Under a rail trolley, a sprung bar follows the inner side of the rail head. This bracket hangs a guide roller from it, and below the roller a foot on which the trolley stands when off the track. x runs toward the rail from the bar's outer face, z up from the bar's middle.

- Bar: 20 mm high, with two M5 threads at z 0, 12 mm apart; the outer one is 6 mm from the bar's end.
- Roller and foot hang on one M6 shoulder screw, upright at x 19. The screw's 8 mm shoulder ends at z −23 and its thread is 11 mm long.
- Rail: side face at x 37.5, top at z −17.
- Below the rail top nothing may lie behind x −0.5, where check rails pass.
- Loads: 300 N away from the rail at z −31; 200 N upward on the foot.
- Outdoors, 80 a year.

Check rails leave no room behind the bar's face, so the bracket is an L that lies wholly in front of it. An upright 11 mm thick is screwed to the bar, and a toe 12 mm thick reaches out to x 27. The toe's underside at z −23 seats the screw's shoulder, and its thickness gives the M6 thread its full length.

It is milled from 6061 on its side, so one outline cut makes the whole L with a 4.5 mm radius inside. Drilling and tapping follow in a jig, then tumbling and anodising.

The width of 24 mm takes both M5 screws and ends flush with the bar. Below the bar's edge the upright bends under 300 × 21 = 6.3 N m, which makes 13 MPa. The same force levers about that edge and pulls each M5 screw with about 315 N.

The part in FreeCAD (millimetres):

```python
"""Hanger. Carries a guide roller and a foot under its toe."""

import FreeCAD as App
import Part
from FreeCAD import Vector

X = Vector(1, 0, 0)
Z = Vector(0, 0, 1)
SIDES = (-1, 1)
CLEAR = {3: 3.4, 4: 4.5, 5: 5.5}
GAUGE, GAUGE_DEPTH = 1435, 14
RAIL_HEIGHT = 149
SLEEPER = (2040, 260, 105)
BASE_PLATE = (390, 155, 16)
RAIL_TOP = SLEEPER[2] + BASE_PLATE[2] + RAIL_HEIGHT
DECK = RAIL_TOP + 30  # a level of the trolley's frame, 13 above the bar's middle
ROLLER_BEARING = (8, 16, 5)
END_BAR = (20, 260, 20)
END_BAR_X = 680
SLIDE_Z = DECK - 13
ROLLER = 36
ROLLER_RIB = 2
ROLLER_HEIGHT = 2 * ROLLER_BEARING[2] + ROLLER_RIB
STEM_X, ROLLER_Z = GAUGE / 2 - ROLLER / 2, RAIL_TOP - GAUGE_DEPTH - ROLLER_HEIGHT / 2
ARM_Z = SLIDE_Z + END_BAR[2] / 2
SCREW_PAIR = 12
HANGER = 11
HANGER_WIDTH = 24
HANGER_SOLE = 12
GUIDE_PLAY = 0.5


def extruded(corners, width):
    """A prism through (x, z) corners, centred on y = 0; a third number rounds that corner."""
    points = [Vector(corner[0], -width / 2, corner[1]) for corner in corners]
    solid = Part.Face(Part.makePolygon(points + points[:1])).extrude(Vector(0, width, 0))
    for x, z, radius in (corner for corner in corners if len(corner) == 3):
        edges = [e for e in solid.Edges if e.CenterOfMass.distanceToPoint(Vector(x, 0, z)) < 1e-4]
        solid = solid.makeFillet(radius, edges)
    return solid


PAIR = [side * SCREW_PAIR / 2 for side in SIDES]
STEM_REACH = STEM_X - END_BAR_X
ARM_UNDER = ARM_Z - SLIDE_Z
GUIDE_REACH, HANGER_UNDER = STEM_REACH - GUIDE_PLAY, ROLLER_Z + ROLLER_HEIGHT + ROLLER_RIB - SLIDE_Z
HANGER_HOLES = [Part.makeCylinder(CLEAR[5] / 2, HANGER, Vector(HANGER, y, 0), -X) for y in PAIR]
HANGER_HOLES.append(Part.makeCylinder(6 / 2, HANGER_SOLE, Vector(GUIDE_REACH, 0, HANGER_UNDER), Z))

toe, instep = GUIDE_REACH + 8, HANGER_UNDER + HANGER_SOLE
hanger = extruded([(0, HANGER_UNDER), (toe, HANGER_UNDER), (toe, instep, 3), (HANGER, instep, 4.5), (HANGER, ARM_UNDER, 2), (0, ARM_UNDER)],
                  HANGER_WIDTH)
hanger = hanger.cut(HANGER_HOLES)

result = hanger
Part.show(result)
```
